Please design the lower skin of a robot's deck. Datum is the deck's centre, x across, y to the rear.

The upper skin is 600 mm square. Four bars, 10 wide, separate the two at x = ±147 and ±293, with M4 screws at y = ±42.5, ±127.5 and ±212.5. Four more M4 screws pass through spacers at (±229, ±278).

Damper mounts hang below at x = ±80 and ±277, y = ±275. Each has two M4 screws 19 apart in y and a foot reaching up to 14.5 from its middle in x. The outer mounts push up with 230 N at full travel.

Two batteries, 98 x 151, stand through the skin at (±66, 90). At both ends, motor sockets and plugs at x = ±27 lie level with it, from |y| = 220 to 272, beside a wall 128 wide. A fuse holder on top needs one M4 screw at (60, -27).

Indoors, dry. Five a year.

The skin ties bars and dampers together, so it is mostly a hole pattern. I cut it by laser from 4 mm 6061-T6, 600 mm square to match the upper skin. The edges are routed, because hands meet them.

The 230 N push acts only 16 mm inside the outer bar, a moment of 3.7 N m, so 4 mm is enough without a local stiffener. It also holds the fuse holder's M4 thread directly, over more than five turns.

Each end has a notch 130 wide and 85 deep. It clears the 128 mm wall and the plugs, and stops 0.5 mm short of the inner damper feet, which start at x = 65.5. One opening of 234 x 171 passes both batteries with 2 mm at the sides and 10 mm at the ends.

Four windows of 96 x 190 take out weight between the bars, where nothing is fixed. All through screws get 4.5 mm holes.

CAD program (build123d, mm):

```python
"""Deck bottom."""

from collections import namedtuple
from build123d import *

RIGHT = (1, 0, 0)
UP = (0, 0, 1)
DOWN = (0, 0, -1)
BOTH = (-1, 1)
CORNERS = {"front right": (1, -1), "rear left": (-1, 1), "front left": (-1, -1), "rear right": (1, 1)}  # the rear pair repeats the front pair
TRIPOD = 6.35  # 1/4-20 UNC, to ISO 1222; the others are metric
PITCH = {2.5: 0.45, 3: 0.5, 4: 0.7, 5: 0.8, TRIPOD: 1.27, 8: 1.25, 12: 1.5}
CORE = {3: 2.5, 4: 3.3, 5: 4.2, TRIPOD: 5.1, 8: 6.8, 12: 10.5}
CLEAR = {3: 3.4, 4: 4.5, 5: 5.5, TRIPOD: 7, 8: 9}
SUNK_HEAD = 2.24  # ISO 10642: head over thread diameter
LEAD_IN = 0.4
REAM_STOCK = 0.2  # on the diameter
DECK = 600
DECK_PLATE = 4
SIDE_RIB_X, INNER_RIB_X = 293, 147
DECK_SCREW_PITCH = 85
DECK_SCREW_Y = [DECK_SCREW_PITCH * (k - 2.5) for k in range(6)]
POST_X, POST_Y = 229, 278
NOTCH_WIDTH, NOTCH_Y = 130, 215  # its inner end, from the deck's middle
HANGER_HALF = 72
DAMPER_X = (80, 277)
DAMPER_Y = 275
FORK_SCREW_Y = 9.5
BATTERY_WIDTH = 98
BATTERY_LENGTH = 151
BATTERY_X = 66
BATTERY_Y = 90
BATTERY_FUSE_AT = (60, -14)
BATTERY_FUSE_EAR = -13


def at(point, z=UP, x=None):
    """A place: its origin, and the ways that its z and x point."""
    return Location(Plane(point, x_dir=x or (UP if abs(Vector(z).normalized().X) > 0.9 else RIGHT), z_dir=z))


def outline(*corners, plane=Plane.XY, radius=0):
    with BuildSketch(plane) as sketch:
        Polygon(*corners, align=None)
        if radius:
            fillet(sketch.vertices(), radius)
    return sketch.sketch


def rounded(width, height, radius, *centres, plane=Plane.XY):
    with BuildSketch(plane) as sketch:
        with Locations(*(centres or [(0, 0)])):
            RectangleRounded(width, height, radius)
    return sketch.sketch


Holes = namedtuple("Holes", "kind d points along depth blind", defaults=[False])  # kind: drilled, sunk (for a screw of d), tapped or reamed


def pilot(row):
    """Diameter and depth of the drill that opens a row of holes."""
    d = {"drilled": row.d, "sunk": CLEAR.get(row.d), "tapped": CORE.get(row.d), "reamed": round(row.d - REAM_STOCK, 1)}[row.kind]
    return d, row.depth + row.blind * (3 * PITCH[row.d] if row.kind == "tapped" else 1)


def drill(*table):
    """Cuts a table of holes; blind ones end in the point of a 118 degree drill."""
    for row in table:
        d, depth = pilot(row)
        r = (d if row.kind == "sunk" else row.d) / 2
        mouth = {"sunk": SUNK_HEAD * row.d / 2, "reamed": r + LEAD_IN}.get(row.kind)
        section = [(0, 0), *([(mouth, 0), (r, r - mouth)] if mouth else [(r, 0)])]
        if not row.blind:
            section += [(r, -row.depth), (0, -row.depth)]
        else:
            section += [*([(r, -row.depth), (d / 2, -row.depth)] if row.kind == "tapped" else [(r, -depth)]), (d / 2, -depth), (0, -depth - 0.3 * d)]
        cutter = Solid.revolve(outline(*section, plane=Plane.XZ).face(), 360, Axis.Z)
        with Locations(*[at(p, -Vector(row.along)) for p in row.points]):
            add(cutter, mode=Mode.SUBTRACT)


def on_face(z, points):
    return [(x, y, z) for x, y in points]


def quartered(*points):
    return [(s * x, t * y) for s, t in CORNERS.values() for x, y in points]


SIDE_SCREWS = [(s * SIDE_RIB_X, y) for s in BOTH for y in DECK_SCREW_Y]
HANGER_SCREWS = [(x, y) for x, y in SIDE_SCREWS if abs(y) < HANGER_HALF]
DECK_BOLTS = [p for p in SIDE_SCREWS if p not in HANGER_SCREWS] + quartered((POST_X, POST_Y))
BAY_SCREWS = [(s * INNER_RIB_X, y) for s in BOTH for y in DECK_SCREW_Y]
FORK_SCREWS = [(x, DAMPER_Y + s * FORK_SCREW_Y) for x in DAMPER_X for s in BOTH]
BATTERY_FUSE_SCREW = (BATTERY_FUSE_AT[0], BATTERY_FUSE_AT[1] + BATTERY_FUSE_EAR)
DECK_BOTTOM_HOLES = [Holes("tapped", 4, on_face(DECK_PLATE, [BATTERY_FUSE_SCREW]), DOWN, DECK_PLATE)]

with BuildPart() as plate:
    extrude(rounded(DECK, DECK, 2), DECK_PLATE)
    extrude(rounded(NOTCH_WIDTH, DECK - 2 * NOTCH_Y, 3, (0, DECK / 2), (0, -DECK / 2)), DECK_PLATE, mode=Mode.SUBTRACT)  # for the motor cables
    extrude(rounded(2 * BATTERY_X + BATTERY_WIDTH + 4, BATTERY_LENGTH + 20, 8, (0, BATTERY_Y)), DECK_PLATE, mode=Mode.SUBTRACT)  # the batteries stand through it
    extrude(rounded(96, 190, 12, *quartered((220, 115))), DECK_PLATE, mode=Mode.SUBTRACT)  # lightening
    drill(*DECK_BOTTOM_HOLES, Holes("drilled", CLEAR[4], on_face(DECK_PLATE, HANGER_SCREWS + DECK_BOLTS + BAY_SCREWS + quartered(*FORK_SCREWS)), DOWN, DECK_PLATE))

result = plate.part
```
